- Names the drive port on a server card, so that a technician plugs in the right cable.
- It sits on top of the port's black plastic body. The free flat area is 5.4 mm deep and 23.3 mm wide, bounded in front by a steel strap 0.25 mm high and behind by the body's edge.
- It must take one line of up to six characters, 2 mm high, printed later.
- It is put on by hand after soldering, so it never sees the oven.
- In service: dry air up to 55 °C, moving at about 1 m/s, for seven years. No load except the odd brush of a finger.
- 100,000 a year.

Six characters 2 mm high take about 8.5 mm, so the tag is 10.2 mm wide. Its 4.2 mm depth leaves 1.1 mm above and below the line. It also leaves 1.2 mm of the 5.4 mm free depth, which is the tolerance for placing it by hand between the strap and the edge.

White self-adhesive polyester, 0.1 mm thick, gives dark print good contrast on the black body and stands 55 °C; paper would scuff under fingers. At that thickness the tag lies below the top of the 0.25 mm strap, which shields most of its front edge.

The corners have a 0.6 mm radius, because a sharp corner is where a label starts to peel and a steel-rule die cuts a round one easily. The tag is cut blank and the print follows.

The model, in FreeCAD:

```python
"""Port tag."""

import FreeCAD as App
import Part
from FreeCAD import Vector

LABEL_T, LABEL_R = 0.1, 0.6
TAG_L = 4.2
TAG_W = 10.2

tag = Part.makeBox(TAG_L, TAG_W, LABEL_T, Vector(-TAG_L / 2, -TAG_W / 2, 0))
corners = [e for e in tag.Edges if abs(e.tangentAt(e.FirstParameter).z) > 0.99]
result = tag.makeFillet(LABEL_R, corners)

Part.show(result)
```
